A ball screw bends the knee of a walking trainer through two levers, one on either side. This is the one next to the thigh. It also has to end the knee's travel.

From the knee axis, with the thigh upright:
- it sits on a 20 mm shaft, against a flange 50 mm across
- four M6 screws arrive through the flange on a 25 mm square, with no room for nuts behind
- two 6 mm dowels lie 18 mm ahead of and behind the axis
- the drive pin, 12 mm and pressed in, lies 43.5 mm ahead and 48.3 mm below

In the same plane, 6 mm thick, moves an aluminium shin plate. Its straight rear edge runs 15 mm behind the shin's line, starting 28 mm below the axis. Contact must come at 101° of flexion. The plate's upper front edge slopes from 6 mm behind the shin's line, 28 mm below the axis, to 19 mm ahead of it, 51 mm below. This edge must meet the lever when the knee is 6° past straight, so that the leg can't be overextended. Peak knee torque is 110 N m, half of it through this lever. We need 60 a year.

The pin lies 65 mm from the axis, so half the peak torque puts about 1.2 kN on it, allowing for the screw's angle. A 6 mm plate of S355 is enough: where the lever leaves its hub it is about 40 mm wide, and 48 N m / 1,600 mm³ gives 30 MPa. Steel also holds the pressed pin and the screw threads better than aluminium would at this thickness.

The outline is a hub of 25 mm radius, tapering to an 11 mm eye. The four screw holes are tapped, since nuts have no room. The dowels carry the torque, and their holes are reamed together with the mating parts.

A short tail on the hub is the stop. Its flat side lies along the shin plate's rear edge at exactly 101°, about 33 mm from the axis: 55 N m / 0.033 m = 1.7 kN on a flat face, not on a corner. In extension the lever's lower flank is the stop, so it must stay straight from hub to eye. At 6° past straight the plate's sloping edge lies along it from about 15 to 45 mm beyond the flank's nearest point to the axis. The arm to the middle of that contact is 30 mm: 55 N m / 0.030 m = 1.8 kN. The lever is laser-cut, reamed in a jig and zinc plated.

CAD program (FreeCAD, mm):

```python
"""Inner lever. . The inner lever is dowelled and bolted to the thigh bar, the outer sits on the shaft's square; their tails end the knee's flexion."""

import math
import FreeCAD as App
import Part
from FreeCAD import Vector

LEVER_SHANK = 12
LEVER_R = 65
LEVER_ANGLE = -48
LEVER_T = 6
KNEE_RANGE = (-5, 100)
OVERRUN = 1  # from the end of the controller's range to a hard stop
JOINT_BEARING = (20, 42, 12)
KNEE_BOLTS = [(a, b) for a in (-12.5, 12.5) for b in (-12.5, 12.5)]
KNEE_DOWELS, LEVER_HUB, LEVER_EYE, FINGER = [(-18, 0), (18, 0)], 25, 11, (15, 28)
LEAD_IN = 0.5
TIGHT = 0.03
Z = Vector(0, 0, 1)


def polar(r, angle, centre=(0, 0)):
    return centre[0] + r * math.cos(math.radians(angle)), centre[1] + r * math.sin(math.radians(angle))


def swung(p, angle):
    return (*polar(math.hypot(*p[:2]), heading((0, 0), p) + angle), *p[2:])


def heading(a, b):
    return math.degrees(math.atan2(b[1] - a[1], b[0] - a[0]))


def turn_at(a, b, c):
    return (heading(b, c) - heading(a, b) + 180) % 360 - 180


def outline(points):
    """A face through the corners (x, y) or (x, y, radius) of a convex shape, listed anticlockwise."""
    corners = []
    for a, b, c in zip(points[-1:] + points[:-1], points, points[1:] + points[:1]):
        r = b[2] if len(b) > 2 else 0
        turn = turn_at(a, b, c)
        half = math.radians(turn) / 2
        reach = r * math.tan(half)
        middle = polar(r / math.cos(half) - r, heading(a, b) + 90 + turn / 2, b)
        corners.append((polar(reach, heading(b, a), b), middle, polar(reach, heading(b, c), b)))
    return closed_face(corners)


def closed_face(corners):
    """Joins arcs (start, middle, end) by straight lines."""
    corners = [[Vector(p[0], p[1], 0) for p in corner] for corner in corners]
    edges = []
    for (start, middle, end), (following, _, _) in zip(corners, corners[1:] + corners[:1]):
        if start.distanceToPoint(end) > 1e-6:
            edges.append(Part.Arc(start, middle, end).toShape())
        if end.distanceToPoint(following) > 1e-6:
            edges.append(Part.LineSegment(end, following).toShape())
    return Part.Face(Part.Wire(edges))


def lobes(circles):
    """A face round circles (x, y, radius), listed anticlockwise."""
    out = [heading(a, b) - math.degrees(math.acos((a[2] - b[2]) / math.dist(a[:2], b[:2])))
           for a, b in zip(circles, circles[1:] + circles[:1])]
    corners = []
    for c, start, end in zip(circles, out[-1:] + out[:-1], out):
        sweep = (end - start) % 360
        corners.append([polar(c[2], start + sweep * k, c) for k in (0, 0.5, 1)])
    return closed_face(corners)


def holes(shape, points, d):
    """Holes right through, along Z."""
    return shape.cut([Part.makeCylinder(d / 2, LEVER_T + 2, Vector(p[0], p[1], -1)) for p in points])


def lead_in(shape, at, way, d):
    return shape.cut(Part.makeCone(d / 2 + LEAD_IN, d / 2, LEAD_IN, at, way))


def reamed(shape, points, d, z0, z1):
    """Fits right through, along Z, with a lead-in at each face."""
    shape = holes(shape, points, d)
    for p in points:
        shape = lead_in(shape, Vector(p[0], p[1], z0), Z, d)
        shape = lead_in(shape, Vector(p[0], p[1], z1), Z * -1, d)
    return shape


LEVER_PIN = polar(LEVER_R, 180 - LEVER_ANGLE)

rear, top = FINGER
tail = [swung(p, KNEE_RANGE[1] + OVERRUN) for p in ((rear, -15), (rear, -top - 11, 2), (rear + 10, -top - 5, 6), (rear + 9, -5))]

lever = lobes([(*LEVER_PIN, LEVER_EYE), (0, 0, LEVER_HUB)]).extrude(Z * LEVER_T)
lever = lever.fuse(outline(tail).extrude(Z * LEVER_T)).removeSplitter()

# the inner corner between the hub and the tail
root = Vector(tail[0][0], tail[0][1], LEVER_T / 2)
upright = [e for e in lever.Edges if e.BoundBox.ZLength > LEVER_T / 2]
lever = lever.makeFillet(2, [min(upright, key=lambda e: e.CenterOfMass.distanceToPoint(root))])

lever = reamed(lever, [LEVER_PIN], LEVER_SHANK, 0, LEVER_T)
lever = reamed(lever, [(0, 0)], JOINT_BEARING[0], 0, LEVER_T)
lever = holes(lever, KNEE_BOLTS, 6)
lever = reamed(lever, KNEE_DOWELS, 6 - TIGHT, 0, LEVER_T)

result = lever
Part.show(result)
```
